On top of an electrolyzer stack, a plate must turn the pull of six rods into extra clamping force on a 570 mm square aluminium block beneath its middle. The 42 mm rods pass through at x = ±395 mm and y = 0 and ±232 mm from the centre, and each pulls down with 69 kN through a washer 90 mm across. The block's load may gather along the plate's middle line, x = 0. For service, a hoist lifts the plate level with the rods hanging from it. The bay is dry, 1,000 mm wide and 900 deep, and 50 stacks are built a year.

Bending decides this plate. Three rods pull 207 kN on each side, and at worst the block pushes back only along the middle line, 395 mm away. Over a section 695 mm deep and 75 thick, 207,000 × 395 / (695 × 75² / 6) is 125 MPa. 304 yields at about 205, so plain annealed plate will do, and in a dry bay it needs no paint. At 60 mm thick the stress would be 196 MPa, with almost nothing in hand.

The width of 880 mm brings the edge out just as far as the 90 mm washers. The rod holes are 45 mm, which gives the rods 1.5 mm all round.

The plate weighs about 360 kg, so each side face has two M12 holes for eye bolts. They are at y = ±116, midway between the rod holes; in line with one, the drill would break into it.

These holes don't serve for the level lift. The rods with their nuts, washers and springs add about 85 kg, which makes 445 kg, and the hoist pulls across the eye bolts. An M12 eye bolt bears only about 170 kg that way, and on a stiff plate only two of the four can be counted on, so they fall about 105 kg short. The top face therefore has four M16 holes, threaded 30 mm deep, at x = ±350 and y = ±116 mm. Eye bolts there bear 500 kg each on slings up to 45° from the vertical, so two are enough. The side holes are only for lifting the bare plate on edge, by both bolts of one side. The faces, edges and holes are milled from plate.

CAD program (CadQuery, mm):

```python
"""Press plate."""

import math
import cadquery as cq

COARSE = {10: 1.5, 12: 1.75, 16: 2, 42: 4.5}
TAP_RUNOUT = 3  # pitches of core hole under a blind thread
DRILL_POINT = 118
EDGE = 1  # lead-ins and broken edges
PLATE_W, PLATE_D, PLATE_T, PLATE_R = 880, 695, 75, 40
SIDE_EYE_D, SIDE_EYE_DEPTH = 12, 22  # eye bolts that lift the bare plate on edge
TOP_EYE_D, TOP_EYE_DEPTH, TOP_EYE_X = 16, 30, 350  # eye bolts that lift the plate level, with the rods on it
PRESS_EYE_Y = 116
ROD_X = 395
ROD_PITCH = 232
ROD_HOLE = 45
RODS = [(side * ROD_X, i * ROD_PITCH) for side in (-1, 1) for i in (-1, 0, 1)]


def tap_drill(d):
    return round(d - COARSE[d], 1)


def point_depth(d, angle):
    return d / 2 / math.tan(math.radians(angle / 2))


def tapped_hole(mouth, d, depth):
    """A blind tapped hole along X, from its countersunk mouth at x = mouth toward the origin."""
    core = tap_drill(d)
    core_end = mouth - depth - TAP_RUNOUT * COARSE[d]
    return (
        cq.Workplane("XY")
        .polyline(
            [
                (mouth, 0),
                (mouth, d / 2 + EDGE),
                (mouth - EDGE, d / 2),
                (mouth - depth, d / 2),
                (mouth - depth, core / 2),
                (core_end, core / 2),
                (core_end - point_depth(core, DRILL_POINT), 0),
            ]
        )
        .close()
        .revolve(360, (0, 0, 0), (1, 0, 0))
    )


def steel_plate(width, depth, radius):
    return (
        cq.Workplane("XY")
        .box(width, depth, PLATE_T, centered=(True, True, False))
        .edges("|Z")
        .fillet(radius)
        .faces("|Z")
        .edges()
        .chamfer(EDGE)
    )


# Through holes with a lead-in
plate = (
    steel_plate(PLATE_W, PLATE_D, PLATE_R)
    .faces(">Z")
    .workplane(origin=(0, 0, 0))
    .pushPoints(RODS)
    .cskHole(ROD_HOLE, ROD_HOLE + 2 * EDGE, 90)
)

side_eye = tapped_hole(PLATE_W / 2, SIDE_EYE_D, SIDE_EYE_DEPTH)
top_eye = tapped_hole(PLATE_T, TOP_EYE_D, TOP_EYE_DEPTH).rotate((0, 0, 0), (0, 1, 0), -90)
for y in (-PRESS_EYE_Y, PRESS_EYE_Y):
    for hole in (side_eye.translate((0, y, PLATE_T / 2)), top_eye.translate((TOP_EYE_X, y, 0))):
        plate = plate.cut(hole).cut(hole.mirror("YZ"))

result = plate
```
